Two rails a year are needed to bear the platform under a rover's robotic arm, one on each side, on a welded and painted steel frame. Each lies on two upright 25 mm square tubes whose centres are 152 mm apart, may run no further than the front face of the front one, and meets the platform's underside 26 mm above their sawn tops; measured forward from the rear tube's centre, M5 screws come down through the platform at 38.5 and 113.5 mm, 4.5 mm inboard of the tubes' centre line, with no access from below. With its payload at full reach the arm tips the platform forward by 93 N m, shared by both rails, so a screw can pull with about 620 N.

The screws need threads in a closed section, so the rail is a square steel tube with 7 mm holes in its top wall for M5 blind rivet nuts. A 25 mm tube on the posts leaves 1 mm under the platform, which is the height of the nuts' heads.

Bending is slight. The couple of 620 N over 75 mm puts 306 N on each post, and 306 N x 38.5 mm = 11.8 N m gives about 11 MPa at the rear hole. What counts is the pull of each nut on the wall round its hole, so the wall is 2 mm.

The rail is sawn square to 177 mm, flush with the outer faces of both posts. The holes lie symmetrically along it, so one piece turned end for end serves both sides. S235 welds to the frame without special care.

CAD program (CadQuery, mm):

```python
"""Platform rail, as it lies on the left side.

x runs forward, and the rear post's centre lies at x = 191.5; y = 0 and z = 0 are the tube's own axis, with -y inboard and +z up.
"""

import cadquery as cq

RIVET_HOLE = 7
TUBE, TUBE_WALL, TUBE_CORNER = 25, 1, 1.8
FRAME_FRONT = 356
KNEE_POST_X = 191.5
PLATFORM_RAIL_Y = 137.5
PLATFORM_RAIL_WALL = 2  # the arm pulls on its rivet nuts
PLATFORM_BOLTS = [(x, y) for x in (230, 305) for y in (-133, 133)]


def box_tube(w, h, wall, span):
    """A rounded box tube along x."""
    low, high = span
    plane = cq.Workplane("YZ", origin=(low, 0, 0))
    outside = (
        plane.rect(w, h)
        .extrude(high - low)
        .edges("|X")
        .fillet(TUBE_CORNER + wall - TUBE_WALL)
    )
    inside = (
        plane.rect(w - 2 * wall, h - 2 * wall)
        .extrude(high - low)
        .edges("|X")
        .fillet(TUBE_CORNER - TUBE_WALL)
    )
    return outside.cut(inside)


PLATFORM_RAIL_X = (KNEE_POST_X - TUBE / 2, FRAME_FRONT)
PLATFORM_RAIL_HOLES = [(x, y - PLATFORM_RAIL_Y) for x, y in PLATFORM_BOLTS if y > 0]

rail = box_tube(TUBE, TUBE, PLATFORM_RAIL_WALL, PLATFORM_RAIL_X)
rivet_holes = (
    cq.Workplane("XY")
    .pushPoints(PLATFORM_RAIL_HOLES)
    .circle(RIVET_HOLE / 2)
    .extrude(TUBE)
)

result = rail.cut(rivet_holes)
```
